Design the magnetic core of the rotor for a 50 kVA, four-pole alternator at 1,500 rpm. We build 300 a year.

All radii are from the shaft's axis. The stator has a 210 mm bore and is 250 mm long; the air gap is 1.5 mm. The steel shaft's seat is 60.07 mm in diameter and ends at a 70 mm collar. Torque peaks at 296 N m in service, and a short circuit gives several times that.

Each pole carries about 22 mWb. Its coil, with insulation, is up to 25.5 mm thick on each side and lies between 44 and 81 mm out from the axis; the core must hold it against its own spin. Between each two neighbouring coils a glass-fibre wedge, 200 mm long, bears on their sides and hooks under the edges of both shoes, 58 to 61 mm from each pole's middle. Two 8 mm bars per pole run lengthwise over the coil's ends, 21 mm either side of the pole's middle and centred 85 mm out from the axis. Four 6 mm damper bars per pole lie at radius 97 mm, at 7° and 21° either side of its middle. Cooling air passes between the poles.

The core is a stack of 0.5 mm sheets of M400-50A, each with all four poles in one piece, so no pole can come loose. It takes 500 sheets, or 150,000 a year, which pays for a stamping die. The stack is welded between the poles and its bore is ground.

Each pole is 65 mm wide: 0.022 / (0.065 × 0.25) = 1.35 T, before leakage. Half of that flux turns off to each neighbour. Beside the pole's foot the 88 mm square yoke is only 54.7 − 30 = 24.7 mm deep, so the steel shaft must carry part of it.

The shoes are 122 mm wide and cover the 116 mm over the coil's sides, which stops the coil from moving outward along its pole. The spin also pushes the coil's long sides away from the pole. The wedges take that push, and the 3 mm of shoe beyond the coil on each side holds the wedges in. At 207 mm diameter the core leaves the 1.5 mm gap.

The 60 mm bore is shrunk onto the seat without a key. Even 20 MPa of grip holds 0.12 × 20 × π × 60² / 2 × 250 = 3.4 kN m.

Holes of 6.2 and 8.4 mm let the bars slide in.

CAD program (CadQuery, mm):

```python
"""Rotor core."""

import math
import cadquery as cq

CORE_X0 = -455
CORE_X1 = -205
STATOR_BORE = 210
AIR_GAP = 1.5
POLES = 4
POLE_W = 65
POLE_ROOT = 44
POLE_NECK = 81
SHOE_W = 122
DAMPER_D = 6
DAMPER_R = 97
DAMPER_ANGLES = (-21, -7, 7, 21)
SUPPORT_D = 8
SUPPORT_Y = 21
CORE_SEAT = 60
SIDES = (-1, 1)


def polar(radius, angle):
    return radius * math.cos(math.radians(angle)), radius * math.sin(math.radians(angle))


DAMPER_BARS = [polar(DAMPER_R, 90 + angle) for angle in DAMPER_ANGLES]
SUPPORT_BARS = [(s * SUPPORT_Y, POLE_NECK + SUPPORT_D / 2) for s in SIDES]
ROTOR_R = STATOR_BORE / 2 - AIR_GAP
start = CORE_X0
end = CORE_X1
neck = POLE_W
radius = ROTOR_R
bore = CORE_SEAT

section = cq.Workplane("YZ", origin=(start, 0, 0))

pole = (
    section.polyline([
        (neck / 2, 0),
        (neck / 2, POLE_NECK),
        (SHOE_W / 2, POLE_NECK),
        (SHOE_W / 2, radius + 1),
        (-SHOE_W / 2, radius + 1),
        (-SHOE_W / 2, POLE_NECK),
        (-neck / 2, POLE_NECK),
        (-neck / 2, 0),
    ])
    .close()
    .extrude(end - start)
    .intersect(section.circle(radius).extrude(end - start))
    .pushPoints(DAMPER_BARS)
    .circle((DAMPER_D + 0.2) / 2)
    .cutThruAll()
    .pushPoints(SUPPORT_BARS)
    .circle((SUPPORT_D + 0.4) / 2)
    .cutThruAll()
)

piece = section.rect(2 * POLE_ROOT, 2 * POLE_ROOT).extrude(end - start)
for k in range(POLES):
    piece = piece.union(pole.rotate((0, 0, 0), (1, 0, 0), k * 360 / POLES))
piece = piece.cut(section.circle(bore / 2).extrude(end - start))

result = piece
```
